The elbow is an upright in a wafer lift's arm. It carries a bar and passes vacuum to it. Datum: z from its seat; x points away from the pins, y across.

- Seat, z 0: M2 screws reach in 4.5 mm at (-1.5, -2.65) and (4.5, 2.65). Holes for 2.5 mm dowels, 2.3 mm deep, at (-1.5, 2.65) and (4.5, -2.65). A fence stands at y -5.1, 4.7 mm high.
- Bar, underside at z 42: M2 screws reach in 4 mm at (-4.55, 2.65) and (4.55, -2.65); dowel holes at (-4.55, -2.65) and (4.55, 2.65). A vacuum socket at the centre, 4.2 mm wide and 2.4 mm deep, has an O-ring 4 x 1 mm.
- M3 hose fitting on the +y side, z 20.5, and a plugged gauge port.
- A hole near the seat for a thin tie.
- Load: 50 N sideways, 87 mm out along the bar and up to 53 mm above the seat.
- 200 a year; no paint.

The part is lifted on every stroke and must hold vacuum, so I mill it from solid aluminium 6061-T6 and anodise it. It is 14 x 10 x 42 mm.

The passage is a 2.5 mm hole drilled from the top to just below the hose fitting's axis. It leaves through a spigot 4.1 mm across and 2 mm high, which enters the bar's socket and centres the O-ring. Two M2.5 holes on the other side meet the passage. One is the gauge port and the other lies opposite the fitting; screw plugs set in thread sealant close both.

The knock twists the seat with 50 × 88.5 = 4,425 N·mm about the middle of its dowels. They are 8 mm apart and take about 550 N each, so the screws need not take the twist. The knock also tips the elbow over the edge of its seat with 50 × 53 = 2,650 N·mm, and only the screws hold that. They stand 7.65 and 2.35 mm from that edge, so each must clamp with at least 2,650 / 10 = 265 N. An M2 screw of A2-70 stainless steel yields at about 930 N, so they hold. The dowels are pressed 4 mm into the elbow at both ends.

The lower 22 mm is 3 mm narrower on one side, which takes 1.8 g off. The 10 mm depth leaves 0.1 mm to the fence. A 2 mm cross hole takes the thin tie.

The part in CadQuery (millimetres):

```python
"""Elbow."""

from math import radians, tan
import cadquery as cq

PITCH = {1.6: 0.35, 2: 0.4, 2.5: 0.45, 3: 0.5, 4: 0.7}  # ISO 261 coarse
DRILL_POINT = 140
LEAD_IN, REAM_STOCK, REAM_ROOM = 0.3, 0.2, 0.5
DOWEL_D = 2.5
DOWEL_IN = 4
DOWEL_MOUTH = 3
DOWEL_PRESS = 2.485
PORT_THREAD = 3.8
BAR = 10
ELBOW_W = 14
ELBOW_L = 42
ELBOW_HEAD = 20
ELBOW_STEP = 3
BAR_SCREW_X, JOINT_SCREW_Y, M2_SUNK = 4.55, 2.65, 2
SEAT_SCREW_X, SEAT_GRIP = 3, 3.5
GAUGE_PORT_Z, VACUUM_PORT_Z, TIE_HOLE_Z, TIE_HOLE_D = 27.5, 20.5, 3.5, 2  # from the elbow's foot
ELBOW_BORE_D, ELBOW_BORE_L = 2.5, 24.5
SPIGOT_D = 4.1
SPIGOT_L = 2
BAR_SCREWS = [(-BAR_SCREW_X, JOINT_SCREW_Y), (BAR_SCREW_X, -JOINT_SCREW_Y)]
SEAT_SCREWS = [(ELBOW_STEP / 2 + s * SEAT_SCREW_X, s * JOINT_SCREW_Y) for s in (-1, 1)]
BAR_DOWELS, SEAT_DOWELS = ([(x, -y) for x, y in screws] for screws in (BAR_SCREWS, SEAT_SCREWS))
PX = (1, 0, 0)
PY = (0, 1, 0)
NY = (0, -1, 0)
PZ = (0, 0, 1)
NZ = (0, 0, -1)


def facing(way, point):
    """A place whose z points that way."""
    return cq.Location(cq.Plane(origin=point, xDir=PY if way[0] else PX, normal=way))


def cut_holes(body, hole, way, points):
    """Cut the hole into a face that looks that way, at each point."""
    for p in points:
        body = body.cut(hole.val().moved(facing(way, p)))
    return body


def point_length(d):
    return d / 2 / tan(radians(DRILL_POINT / 2))


def tap_drill(size):
    return round(size - PITCH[size], 2)


def tap_drill_depth(size, thread):
    return round(thread + 1.5 * PITCH[size] + 0.1, 1)


def thread_depth(size, length, grip):
    """Tapped depth for a screw of that length through that grip."""
    return round(length - grip + 1.5 * PITCH[size] + 0.1, 1)


def turned(*points):
    """A hole's shape from its (radius, z) outline, mouth at z = 0."""
    return cq.Workplane("XZ").polyline([(0, 0), *points]).close().revolve(360, (0, 0), (0, 1))


def flat_hole(d, depth):
    return turned((d / 2, 0), (d / 2, -depth), (0, -depth))


def drilled(d, depth):
    return turned((d / 2, 0), (d / 2, -depth), (0, -depth - point_length(d)))


def tapped(size, thread):
    drill, depth = tap_drill(size), tap_drill_depth(size, thread)
    return turned(
        (size / 2, 0),
        (size / 2, -thread),
        (drill / 2, -thread),
        (drill / 2, -depth),
        (0, -depth - point_length(drill)),
    )


def dowel_hole(d, depth):
    drill = DOWEL_D - REAM_STOCK
    return turned(
        (DOWEL_MOUTH / 2, 0),
        (d / 2, -(DOWEL_MOUTH - d) / 2),
        (d / 2, -depth),
        (drill / 2, -depth),
        (drill / 2, -depth - REAM_ROOM),
        (0, -depth - REAM_ROOM),
    )


SEAT_THREAD = thread_depth(2, 8, SEAT_GRIP)
ELBOW_THREAD = thread_depth(2, 12, BAR - M2_SUNK)

step = (
    cq.Workplane("XY", origin=(-ELBOW_W / 2, 0, 0))
    .box(ELBOW_STEP, 2 * BAR, ELBOW_L - ELBOW_HEAD, centered=(False, True, False))
)
spigot = (
    cq.Workplane("XY", origin=(0, 0, ELBOW_L))
    .circle(SPIGOT_D / 2)
    .extrude(SPIGOT_L)
)
elbow = (
    cq.Workplane("XY")
    .box(ELBOW_W, BAR, ELBOW_L, centered=(True, True, False))
    .cut(step)
    .union(spigot)
    .faces(">Z")
    .edges()
    .chamfer(LEAD_IN)
)

elbow = cut_holes(elbow, drilled(ELBOW_BORE_D, ELBOW_BORE_L), PZ, [(0, 0, ELBOW_L + SPIGOT_L)])
elbow = cut_holes(elbow, tapped(2, ELBOW_THREAD), PZ, [(x, y, ELBOW_L) for x, y in BAR_SCREWS])
elbow = cut_holes(elbow, tapped(2, SEAT_THREAD), NZ, [(x, y, 0) for x, y in SEAT_SCREWS])
for way, z, dowels in ((PZ, ELBOW_L, BAR_DOWELS), (NZ, 0, SEAT_DOWELS)):
    elbow = cut_holes(elbow, dowel_hole(DOWEL_PRESS, DOWEL_IN), way, [(x, y, z) for x, y in dowels])
elbow = cut_holes(elbow, tapped(3, PORT_THREAD), PY, [(0, BAR / 2, VACUUM_PORT_Z)])
elbow = cut_holes(
    elbow, tapped(2.5, PORT_THREAD), NY, [(0, -BAR / 2, z) for z in (VACUUM_PORT_Z, GAUGE_PORT_Z)]
)
elbow = cut_holes(elbow, flat_hole(TIE_HOLE_D, ELBOW_W), PX, [(ELBOW_W / 2, 0, TIE_HOLE_Z)])

result = elbow
```
